Design the front wall of a closed loudspeaker box for a television. All positions are from its centre.

- It holds two drivers at x ±43 mm. Each has a 66 mm square flange, 0.8 mm thick, with screw holes at ±26.5 mm both ways, and a basket that needs a 61 mm opening.
- Drivers go in from the front with 2.9 x 9.5 mm screws, on foam 1.5 mm thick that should be squeezed by a third.
- A tub closes the back. Its rim measures 172 x 70 mm outside with a 2.5 mm wall, and it is joined airtight.
- The finished box is held by four 3.9 mm screws at (±94, ±22).
- No air may leak, through screw holes either, at 10 W of sound.
- Indoors, near mains parts, so flame-retardant.
- Two boxes a set: 200,000 a year.

Leaks decide most of this shape. The eight driver screws go into bosses on the inner side, whose holes end 1.5 mm short of the top, so none opens into the box. The holes are 10.5 mm deep, and a 9.5 mm screw does not touch bottom.

On the front, each hole is ringed by a spacer 1 mm high. The flange seats on it, and that sets the 1.5 mm foam to 1.0 mm however hard the screw is driven.

The plate is 202 x 76 mm and 2.5 mm thick, which leaves ears beyond the tub for the four mounting holes of 4.5 mm. A tongue 4 mm high and about 1.3 mm thick at its root fits inside the tub's rim with 0.2 mm of play, places the tub and gives a glue bead something to seal against.

It is injection moulded in ABS V0. Bosses, tongue and spacers all lie along the pull, and pins in the tool form the blind holes.

CAD program (FreeCAD, mm):

```python
"""Baffle."""

import FreeCAD as App
import Part
from FreeCAD import Vector
from math import radians, tan


def pairs(*places):
    """Each place, and its mirror image on the other side."""
    return [(side * x, *rest) for x, *rest in places for side in (-1, 1)]


def corners(x, y):
    return pairs((x, -y), (x, y))


def shifted(places, by):
    return [(x + by[0], y + by[1]) for x, y in places]


BIG, SMALL = 3.9, 2.9  # screws for plastic
PILOT, CLEAR = {BIG: 3.05, SMALL: 2.25}, {BIG: 4.5, SMALL: 3.4, 3: 3.4, 4: 4.5, 5: 5.5}
DRIVER_CUT = 61
DRIVERS = pairs((43, 0))
DRIVER_SCREWS = corners(26.5, 26.5)
BAFFLE = (202, 76, 7)
BOX_WALL = 2.5
TUB = (172, 70, 10)
TUB_DRAFT = 3
BOX_SCREWS = corners(94, 22)
SPACER_D = 5.2
SPACER_H = 1
DRIVER_BOSSES, DRIVER_BOSS_H = [place for at in DRIVERS for place in shifted(DRIVER_SCREWS, at)], 11


def outline(w, h, r, z):
    """A rectangle w x h with round corners r, at height z."""
    x, y = w / 2 - r, h / 2 - r
    centres = [(x, y), (-x, y), (-x, -y), (x, -y)]
    arcs = [
        Part.makeCircle(r, Vector(cx, cy, z), Vector(0, 0, 1), 90 * i, 90 * (i + 1))
        for i, (cx, cy) in enumerate(centres)
    ]
    edges = []
    for arc, following in zip(arcs, arcs[1:] + arcs[:1]):
        edges += [arc, Part.makeLine(arc.Vertexes[-1].Point, following.Vertexes[0].Point)]
    return Part.Wire(edges)


def block(w, h, r, z0, z1, draft):
    """A block w x h with corners r at z0, which narrows by draft on its way to z1."""
    inset = abs(z1 - z0) * tan(radians(draft))
    return Part.makeLoft(
        [outline(w, h, r, z0), outline(w - 2 * inset, h - 2 * inset, r - inset, z1)],
        True, True,
    )


def peg(d, z0, z1, draft):
    """A round peg, d across at z1, which widens by draft toward z0."""
    length = abs(z1 - z0)
    return Part.makeCone(
        d / 2 + length * tan(radians(draft)), d / 2, length,
        Vector(0, 0, z0), Vector(0, 0, z1 - z0),
    )


def boss(d, z0, z1, root=0.6):
    """A drafted peg that grows out of a wall at z0 with a round root."""
    pad = Part.makeCylinder(d / 2 + 3 * root, 0.3, Vector(0, 0, z0 - 0.3))
    shape = pad.fuse(peg(d, z0, z1, 1))
    root_radius = d / 2 + abs(z1 - z0) * tan(radians(1))
    root_edges = [
        edge for edge in shape.Edges
        if isinstance(edge.Curve, Part.Circle) and abs(edge.Curve.Radius - root_radius) < 1e-4
    ]
    return shape.makeFillet(root, root_edges)


def grown(size, by):
    return size[0] + 2 * by, size[1] + 2 * by, size[2] + by


def put(shape, places):
    """The shape at each place."""
    return [shape.translated(Vector(x, y, 0)) for x, y in places]


# tongue that sets the tub
tongue = block(*grown(TUB, -BOX_WALL - 0.2), BOX_WALL, BOX_WALL + 4, TUB_DRAFT).cut(
    block(*grown(TUB, -BOX_WALL - 1.4), BOX_WALL + 4, BOX_WALL, 1)
)

body = block(*BAFFLE, 0, BOX_WALL, 1).multiFuse(
    [tongue]
    + put(boss(2.05 * SMALL, BOX_WALL, DRIVER_BOSS_H), DRIVER_BOSSES)
    + put(peg(SPACER_D, 0, -SPACER_H, 1), DRIVER_BOSSES)
)
holes = (
    put(peg(PILOT[SMALL], -SPACER_H, DRIVER_BOSS_H - 1.5, 0.5), DRIVER_BOSSES)
    + put(Part.makeCylinder(DRIVER_CUT / 2, BOX_WALL), DRIVERS)
    + put(Part.makeCylinder(CLEAR[BIG] / 2, BOX_WALL), BOX_SCREWS)
)

result = body.cut(holes).removeSplitter()
Part.show(result)
```
